- Base that holds a tilting depth camera on the front of a greenhouse carrier.
- Datum: the camera's centreline, at tilt-axis height, on the nose's front face.
- It stands on 2 mm sheet. A screen opening ends 18 mm below the datum and a light slot begins 4.8 mm above it; the light's window is flush with the sheet.
- Behind the sheet a steel bar offers M4 threads at 13 mm either side, 7 mm below the datum.
- A steel lug, 5 mm thick and 22 mm high, is welded to its front, 3 to 8 mm to one side of the centreline.
- Load: about 0.15 kg of camera and arm, and a knock of 50 N downward, 108 mm ahead.
- Drips and wiping.
- 150 a year.

The knock decides it: 50 N × 108 mm = 5.4 N m tries to peel the top of the foot off the nose. It tips about its lower edge, 6.5 mm below the screws, so they pull with 5.4 / 0.0065 = 830 N, or 415 N each, which is light for M4.

The foot is 36 × 27 mm, centred on the datum. Its lower edge, 13.5 down, stays on the sheet above the screen opening, and its upper part stands in front of the light's window. The 27 mm height leaves 2.5 mm above and below the lug for the weld.

I use 5 mm S235, the same thickness as the lug, so both heat evenly in welding. It is laser-cut with 4 mm corners, and the two 4.5 mm holes are drilled. A 7 mm screw head clears the lug by 1.5 mm. A 2.5 mm fillet there would reach 1 mm under the head, so the lug is welded at its two ends and along its other side only.

CAD program (OpenSCAD, mm):

```openscad
// Camera foot.

$fn = 96;

SIDES = [1, -1];
FOOT_W = 36;
FOOT_H = 27;
FOOT_T = 5;
FOOT_SCREW = [13, -7];
CLEAR_4 = 4.5;
eps = 0.01;

module oblong(w, h, r) {
    offset(r = r)
        square([w - 2 * r, h - 2 * r], center = true);
}

module holes(spots, d, depth) {
    for (spot = spots)
        translate([spot[0], spot[1], -eps])
            cylinder(d = d, h = depth + 2 * eps);
}

// u = x, v = z, normal ahead, away from the nose's face
module front() {
    rotate([90, 0, 0])
        children();
}

front()
    difference() {
        linear_extrude(FOOT_T)
            oblong(FOOT_W, FOOT_H, 4);
        holes([for (s = SIDES) [s * FOOT_SCREW[0], FOOT_SCREW[1]]], CLEAR_4, FOOT_T);
    }
```
